A patient's calf rests in a strap only 18 mm wide when an exoskeleton raises the leg. Give that strap a soft lining.

The strap's inside runs flat for 36 mm across the inner side of the leg. From there it curves round behind the calf at a radius of 89 mm for 122°, then bends away to its anchor. In front of the flat it must stay bare, because the shin pad ends only 5 mm ahead of it, and the ratchet sits further round. A limp lower leg weighs about 60 N and bears on some 120 mm of the strap. The lining touches clothes or skin, and must come off for washing and go back without tools. We build 120 a year.

Bare, the strap presses with 60 N / (18 x 120 mm), or 28 kPa. A pad 40 mm wide would bring that down to 12.5 kPa if it pressed evenly. But the strap backs only its middle 18 mm, and the 11 mm that overhang on each side carry only what the foam's own stiffness hands out to them. The peak therefore lies between 12.5 and 28 kPa, and a thick, firm foam matters as much here as width.

It is die-cut from 10 mm faced foam and set to its curve over a warm former, so it lies in the strap without wrinkles. Its outer face has the strap's own 89 mm radius, which leaves 79 mm inside.

The pad covers the 36 mm flat and follows the curve for 110°, with a 12 mm straight end, so it stops about where the strap bends away. It has no tail in front, which leaves the shin pad and the ratchet free. The corners are rounded to 10 mm so that they don't peel or dig in. Hook-and-loop tape holds it, so it needs no holes.

CAD program (FreeCAD, mm):

```python
"""Calf pad."""

import math
import FreeCAD as App
import Part
from FreeCAD import Vector

FOAM_T = 10
CUFF_T = 3
CALF_CUFF = dict(r=86, flat=18)
CALF_PAD_H = 40  # behind the calf only the strap is padded

flat = CALF_CUFF["flat"]
r = CALF_CUFF["r"] + CUFF_T - FOAM_T
angle, straight, corner = 110, 12, 10

# The profile lies on one side face, flat about x = 0 and curled up behind.
y = -CALF_PAD_H / 2
centre = Vector(-flat, y, r + FOAM_T)
heading = Vector(-math.cos(math.radians(angle)), 0, math.sin(math.radians(angle)))


def on_bend(radius, degrees):
    a = math.radians(degrees)
    return centre + Vector(-radius * math.sin(a), 0, -radius * math.cos(a))


outer = [on_bend(r + FOAM_T, a) for a in (0, angle / 2, angle)]
inner = [on_bend(r, a) for a in (0, angle / 2, angle)]
outer_tip = outer[2] + heading * straight
inner_tip = inner[2] + heading * straight
outer_front = Vector(flat, y, 0)
inner_front = Vector(flat, y, FOAM_T)

profile = Part.Wire([
    Part.LineSegment(outer_front, outer[0]).toShape(),
    Part.Arc(*outer).toShape(),
    Part.LineSegment(outer[2], outer_tip).toShape(),
    Part.LineSegment(outer_tip, inner_tip).toShape(),
    Part.LineSegment(inner_tip, inner[2]).toShape(),
    Part.Arc(inner[2], inner[1], inner[0]).toShape(),
    Part.LineSegment(inner[0], inner_front).toShape(),
    Part.LineSegment(inner_front, outer_front).toShape(),
])
pad = Part.Face(profile).extrude(Vector(0, CALF_PAD_H, 0))

# Only the four corner edges are as long as the foam is thick.
corners = [e for e in pad.Edges if abs(e.Length - FOAM_T) < 1e-4]
result = pad.makeFillet(corner, corners)
Part.show(result)
```
